- Connects an upright post to the hoop of a propeller guard.
- Hoop: solid glass-fibre rod, 6 mm, sprung to a radius of 382 mm. Parts are threaded on while it is still straight.
- Post: tube of 6.35 mm, square to the hoop. Its end stops 5 mm from the hoop's axis, which is the datum.
- Propeller tips pass 26 mm inside the hoop's axis, so stay within 20 mm on that side.
- A push on the guard can load the joint with 40 N.
- Sun, rain, spray chemicals, constant vibration.
- 900 a year. There is no tooling money for this part.

The hoop shouldn't be drilled, because a hole would start a split in the glass fibre. So it is bonded into a sleeve, and the post into another. The post's seat is 13 mm deep, which gives 259 mm² of bond. At 40 N that is 0.15 MPa, far below what epoxy carries.

The hoop's sleeve is 14 mm long. Over that length the bent rod bows by 7² / (2 x 382) = 0.06 mm, which the 0.35 mm of play in the bore easily takes. Lead-in chamfers help the tee onto the straight rod.

Walls are 2.0 mm round the hoop and 1.7 mm round the post, with 1.8 mm of nylon between the two bores. The tee reaches only 5.2 mm inward from the hoop's axis, well clear of the blades.

Even 900 a year don't earn a mould without a tooling budget. Sintered PA12 is tough, and many tees fit in one build.

The model, in build123d:

```python
"""Hoop tee. The hoop runs along y through the origin, and the post comes from below.
With link, a variant of the tee gets an eye that pinches an antenna's rod; this one has none."""

from build123d import *

SIDES = (1, -1)
CUT = Mode.SUBTRACT
BASED = (Align.CENTER, Align.CENTER, Align.MIN)
BOND = 0.3  # play on the diameter of a bonded seat in sintered nylon
GRIP = 0.05  # play of a clamp before it is tightened; the hoop's bore has it on top of BOND
LEAD = 0.5  # lead-in chamfer
SLIT = 2.4  # a pinched nylon ring takes up the play of its sintered bore, grips, and closes solid before its ears are overstrained
CLEAR = {3: 3.4, 4: 4.5, 6: 6.6}
NUT_FLATS = {3: 5.5, 4: 7}
SPOKE_D = 9.525
ROD_D = 6.35
HOOP_D = 6  # solid glass-fibre rod
ARM_ANGLE = 35
TEE_D, TEE_L, TEE_REACH, TEE_FLOOR = 10, 14, 18, 5
LINK_OFFSET, LINK_DROP, LINK_RING, LINK_EYE = 11, 11, 14, 16
EAR_OUT, EAR_W, EAR_T, EAR_NUT = 5, 13, 6.5, 3.5  # pinch ear: bolt beyond the ring, width, cheek, nut pocket


def rod(d, start, end, mode=Mode.ADD):
    way = Vector(end) - Vector(start)
    with Locations(Plane(start, z_dir=way)):
        Cylinder(d / 2, way.length, align=BASED, mode=mode)


def bore(d, mouth, end, through=False):
    """A hole with a lead-in at its mouth, and at its far end too if it goes through."""
    rod(d, mouth, end, CUT)
    for a, b in ((mouth, end), (end, mouth))[:1 + through]:
        with Locations(Plane(a, z_dir=Vector(b) - Vector(a))):
            Cone(d / 2 + LEAD, d / 2, LEAD, align=BASED, mode=CUT)


def block(x, y, z, mode=Mode.ADD, at=Location()):
    with Locations(at * Pos(sum(x) / 2, sum(y) / 2, sum(z) / 2)):
        Box(abs(x[1] - x[0]), abs(y[1] - y[0]), abs(z[1] - z[0]), mode=mode)


def hexagon(flats, plane, depth, mode=Mode.ADD):
    with BuildSketch(plane) as plan:
        RegularPolygon(flats / 2, 6, major_radius=False)
    extrude(plan.sketch, depth, mode=mode)


def pinch_ear(at, ring, slit):
    """Ear for an M4 bolt with its washer and a captive nut, on the +x side of a ring about z; the slit runs between two heights."""
    x = ring / 2 + EAR_OUT
    head, nut = at * Pos(x, EAR_T, 0), at * Pos(x, -EAR_T - EAR_NUT, 0)
    block((ring / 2 - 3, x), (-EAR_T - EAR_NUT, EAR_T), (-EAR_W / 2, EAR_W / 2), at=at)
    rod(EAR_W, head.position, nut.position)
    rod(CLEAR[4], head.position, nut.position, CUT)
    hexagon(NUT_FLATS[4] + BOND, Plane(nut * Rot(-90, 0, 0)), EAR_NUT, CUT)
    block((0, x + EAR_W), (-SLIT / 2, SLIT / 2), slit, CUT, at)


def link_eye(hand):
    """On a link tee: z along the antenna's rod, x toward the body, y up."""
    return Rot(0, 0, -hand * ARM_ANGLE) * Pos(LINK_OFFSET, 0, -LINK_DROP) * Rot(90, 0, 0)


link = False

eye = link_eye(1)
ends = [(eye * Pos(0, 0, s * LINK_EYE / 2)).position for s in SIDES]
with BuildPart() as tee:
    rod(TEE_D + 0.4, (0, -TEE_L / 2, 0), (0, TEE_L / 2, 0))
    rod(TEE_D, (0, 0, 0), (0, 0, -TEE_REACH))
    if link:
        rod(LINK_RING, *ends)
        block((-LINK_OFFSET, 0), (-5.5, 5.5), (-4.5, 4.5), at=eye)
        pinch_ear(eye, LINK_RING, (-LINK_EYE, LINK_EYE))
        bore(SPOKE_D + GRIP, *ends, through=True)
    bore(HOOP_D + BOND + GRIP, (0, -TEE_L / 2, 0), (0, TEE_L / 2, 0), through=True)
    bore(ROD_D + BOND, (0, 0, -TEE_REACH), (0, 0, -TEE_FLOOR))

result = tee.part
```
